- Foot and work table of a small bench press that is carried by hand.
- Datum: the tool's vertical axis, and the bench top as height 0.
- Bench: four M8 bolts on a rectangle 130 mm across by 165 mm deep, centred 4 mm in front of the axis.
- Dies are held by T-nuts for a 12 mm slot that runs left to right under the tool.
- An upright column, 29.98 mm in diameter, stands 115 mm behind the axis with its foot at height 6, chamfered by 1 mm. It has a seat for an M8 screw in its right side, at height 22. It must not rock, turn or lift, and must come out for repair.
- The tool holder comes down to height 35.
- Load: 1,962 N down on the table and the same up on the head, so the column brings back 226 N·m.
- Room on the bench: 230 × 280 mm.
- 3,000 a year.

The base has to be stiff, flat and still light enough to carry, so it is grey iron, sand cast and hollow underneath. Six pockets leave 9 mm of table, with ribs between them. A 36 mm wide rib stays solid under the slot and keeps 16 mm of iron below it.

The table lies at 32, 3 mm under the lowest tool holder. The T-slot has a 12 mm throat and 20 × 8 head room. Scallops at the corners bare the 12 mm flange for the bench bolts.

The column's socket is 30 H7 and 40 deep in a 57 mm boss, which leaves 13.5 mm of wall. One M8 thread on the right serves the column's seat. Two more, 45° either side of straight back and 31 mm above the column's foot, clamp it forward. At 10 N·m they push with 8.8 kN. Above the chamfer their lever is 30 mm, so 226 N·m asks for 7.5, a thin margin that has to be tested. A 20 mm hole below lets the column be driven out.

The part in FreeCAD (millimetres):

```python
"""Base. Grey iron, GJL-250."""

import math

import FreeCAD as App
import Part
from FreeCAD import Vector

M8 = (8, 1.25)
CHAMFER = 0.5
FLANGE_W, FLANGE_L, FLANGE_H, FLANGE_Y = 150, 186, 12, -4
TABLE_W, TABLE_L, TABLE_Z, TABLE_Y = 134, 168, 32, -5
BENCH_HOLE_D, BENCH_HOLE_PITCH, SCALLOP_R = 9, (130, 165), 16
BENCH_HOLES = [
    Vector(i * BENCH_HOLE_PITCH[0] / 2, FLANGE_Y + j * BENCH_HOLE_PITCH[1] / 2, 0)
    for i in (-1, 1) for j in (-1, 1)
]
CAST_DRAFT, CAST_WALL, CAST_FILLET, CAST_ROUND = 2, 9, 3, 2
FLANGE_R, FLANGE_EDGE = 5, 1.5
RIB_W, RIB_PITCH, SLOT_RIB_W, POCKET_R = 8, 44, 36, 5
SLOT_W, SLOT_LIP, SLOT_HEAD_W, SLOT_HEAD_H = 12, 8, 20, 8  # DIN 650 T-slot 12, with a low lip
LOBE_D, LOBE_Z, LOBE_FILLET = 66, 30, 2.5
BOSS_D, BOSS_FOOT_D, BOSS_Z, BOSS_EDGE = 57, 59.5, 46, 0.8
LOCK_SCREW_Z = 22
SET_SCREW_Z = 37
SET_SCREW_ANGLE = 45
SET_SCREW_WAYS = [
    App.Rotation(Vector(0, 0, 1), side * SET_SCREW_ANGLE).multVec(Vector(0, 1, 0)) for side in (-1, 1)
]
SOCKET_Z, KNOCK_OUT_D = 6, 20
COLUMN_D = 30
COLUMN_Y = 115
RIGHT = Vector(1, 0, 0)
UP = Vector(0, 0, 1)


def drill(shape, d, origin, way, depth):
    return shape.cut(Part.makeCylinder(d / 2, depth, origin, way))


def tap_drill(thread):
    """Stock drills go in tenths up to 13, and in halves above."""
    core = thread[0] - thread[1]
    return round(core, 1) if core < 13 else math.floor(2 * core) / 2


def tap(shape, thread, origin, way, depth):
    """A thread at its major diameter, and the tap drill's hole beyond it."""
    d, pitch = thread
    shape = drill(shape, tap_drill(thread), origin, way, depth + 3 * pitch)
    return drill(shape, d, origin, way, depth)


def edges_at(shape, z):
    """The edges that lie at height z."""
    return [e for e in shape.Edges if all(abs(v.Z - z) < 0.01 for v in e.Vertexes)]


def corner_rounds(x1, x2, y1, y2, r, scallop=0):
    """Centres of a rectangle's corner rounds, counterclockwise.

    Each comes with the centre of the scallop that leads to the next one, or None for a straight side.
    """
    rounds = []
    reach = scallop + r
    for x, y in ((x1 + r, y1 + r), (x2 - r, y1 + r), (x2 - r, y2 - r), (x1 + r, y2 - r)):
        hole = next((h for h in BENCH_HOLES if math.hypot(x - h.x, y - h.y) < reach), None)
        if hole is None:
            rounds.append((Vector(x, y, 0), None))
            continue
        dx = math.sqrt(reach ** 2 - (y - hole.y) ** 2)
        dy = math.sqrt(reach ** 2 - (x - hole.x) ** 2)
        along_x = Vector(hole.x - math.copysign(dx, hole.x), y, 0)
        along_y = Vector(x, hole.y - math.copysign(dy, hole.y), 0)
        first, last = (along_y, along_x) if hole.x * hole.y > 0 else (along_x, along_y)
        rounds += [(first, hole), (last, None)]
    return rounds


def outline(rounds, r, z):
    """The wire at height z whose corners have radius r."""
    sides, normals = [], []
    for (p, hole), (q, _) in zip(rounds, rounds[1:] + rounds[:1]):
        if hole is None:
            n = m = Vector(q.y - p.y, p.x - q.x, 0).normalize()
            sides.append(Part.LineSegment(p + n * r, q + m * r))
        else:
            n, m = (hole - p).normalize(), (hole - q).normalize()
            middle = hole - (n + m).normalize() * ((hole - p).Length - r)
            sides.append(Part.Arc(p + n * r, middle, q + m * r))
        normals.append((n, m))
    edges = []
    for i, (p, _) in enumerate(rounds):
        n, m = normals[i - 1][1], normals[i][0]
        middle = Vector(m.y - n.y, n.x - m.x, 0).normalize()
        edges.append(Part.Arc(p + n * r, p + middle * r, p + m * r).toShape())
        edges.append(sides[i].toShape())
    return Part.Wire(edges).translated(Vector(0, 0, z))


def drafted(rounds, r, z, height, draft=CAST_DRAFT):
    """A solid that stands on z and narrows upwards."""
    inset = height * math.tan(math.radians(draft))
    return Part.makeLoft([outline(rounds, r, z), outline(rounds, r - inset, z + height)], True, True)


TABLE_ROUNDS = corner_rounds(
    -TABLE_W / 2, TABLE_W / 2, TABLE_Y - TABLE_L / 2, TABLE_Y + TABLE_L / 2, CAST_ROUND, SCALLOP_R
)


def base_casting():
    flange_back = FLANGE_Y + FLANGE_L / 2
    flange = corner_rounds(-FLANGE_W / 2, FLANGE_W / 2, FLANGE_Y - FLANGE_L / 2, flange_back, FLANGE_R)
    part = drafted(flange, FLANGE_R, 0, FLANGE_H)
    part = part.makeFillet(FLANGE_EDGE, edges_at(part, FLANGE_H))

    table = drafted(TABLE_ROUNDS, CAST_ROUND, FLANGE_H, TABLE_Z - FLANGE_H)
    part = part.fuse(table).removeSplitter()
    table_foot = [
        e for e in edges_at(part, FLANGE_H)
        if abs(e.CenterOfMass.x) < TABLE_W / 2 + 0.1
        and abs(e.CenterOfMass.y - TABLE_Y) < TABLE_L / 2 + 0.1
    ]
    part = part.makeFillet(CAST_FILLET, table_foot)

    # lobe and boss of the column
    lobe = [(Vector(0, COLUMN_Y - LOBE_D, 0), None), (Vector(0, COLUMN_Y, 0), None)]
    part = part.fuse(drafted(lobe, LOBE_D / 2, 0, LOBE_Z)).removeSplitter()
    lobe_top_r = LOBE_D / 2 - LOBE_Z * math.tan(math.radians(CAST_DRAFT))
    lobe_sides = [
        e for e in part.Edges
        if lobe_top_r - 0.05 < abs(e.CenterOfMass.x) < LOBE_D / 2 + 0.05
        and e.CenterOfMass.y < flange_back
        and 1 < e.CenterOfMass.z < LOBE_Z - 1
    ]
    part = part.makeFillet(LOBE_FILLET, lobe_sides)
    part = part.makeFillet(CAST_ROUND, [e for e in edges_at(part, LOBE_Z) if e.BoundBox.YLength < 0.01])
    boss = Part.makeCone(BOSS_FOOT_D / 2, BOSS_D / 2, BOSS_Z - LOBE_Z, Vector(0, COLUMN_Y, LOBE_Z))
    part = part.fuse(boss).removeSplitter()
    part = part.makeFillet(CAST_ROUND, [e for e in edges_at(part, LOBE_Z) if e.isClosed()])

    # ribbed underside
    side = TABLE_W / 2 - CAST_WALL
    middle, half = TABLE_Y - CAST_WALL / 2, (TABLE_L - 3 * CAST_WALL) / 2
    rib_in, rib_out = (RIB_PITCH - RIB_W) / 2, (RIB_PITCH + RIB_W) / 2
    pockets = []
    for x1, x2 in ((-side, -rib_out), (-rib_in, rib_in), (rib_out, side)):
        for y1, y2 in ((middle - half, -SLOT_RIB_W / 2), (SLOT_RIB_W / 2, middle + half)):
            pocket = corner_rounds(x1, x2, y1, y2, POCKET_R, SCALLOP_R + CAST_WALL + 2)
            pockets.append(drafted(pocket, POCKET_R, 0, TABLE_Z - CAST_WALL))
    part = part.cut(pockets)
    return part.makeFillet(CAST_FILLET, edges_at(part, TABLE_Z - CAST_WALL))


def table_chamfer():
    low, height = TABLE_Z - 2 * CHAMFER, 3 * CHAMFER
    top_r = CAST_ROUND - (TABLE_Z - FLANGE_H) * math.tan(math.radians(CAST_DRAFT))
    block = Part.makeBox(
        FLANGE_W, TABLE_L + 2, height, Vector(-FLANGE_W / 2, TABLE_Y - TABLE_L / 2 - 1, low)
    )
    return block.cut(drafted(TABLE_ROUNDS, top_r + CHAMFER, low, height, 45))


part = base_casting()
part = part.cut(table_chamfer())

# the T-slot, with its lips chamfered
lip_z = TABLE_Z - SLOT_LIP
half_slot = [
    (SLOT_HEAD_W / 2, lip_z - SLOT_HEAD_H),
    (SLOT_HEAD_W / 2, lip_z),
    (SLOT_W / 2, lip_z),
    (SLOT_W / 2, TABLE_Z - CHAMFER),
    (SLOT_W / 2 + 2 * CHAMFER, TABLE_Z + CHAMFER),
]
points = [Vector(-FLANGE_W / 2, y, z) for y, z in half_slot]
points += [Vector(-FLANGE_W / 2, -y, z) for y, z in reversed(half_slot)]
slot = Part.Face(Part.makePolygon(points + points[:1]))
part = part.cut(slot.extrude(Vector(FLANGE_W, 0, 0)))

for hole in BENCH_HOLES:
    part = drill(part, BENCH_HOLE_D, hole, UP, TABLE_Z)
part = drill(part, COLUMN_D, Vector(0, COLUMN_Y, SOCKET_Z), UP, BOSS_Z)  # 30 H7
part = part.makeChamfer(BOSS_EDGE, edges_at(part, BOSS_Z))
part = drill(part, KNOCK_OUT_D, Vector(0, COLUMN_Y, 0), UP, SOCKET_Z)  # for driving the column out
part = tap(part, M8, Vector(0, COLUMN_Y, LOCK_SCREW_Z), RIGHT, LOBE_D)
for way in SET_SCREW_WAYS:
    part = tap(part, M8, Vector(0, COLUMN_Y, SET_SCREW_Z), way, LOBE_D)

result = part
Part.show(result)
```
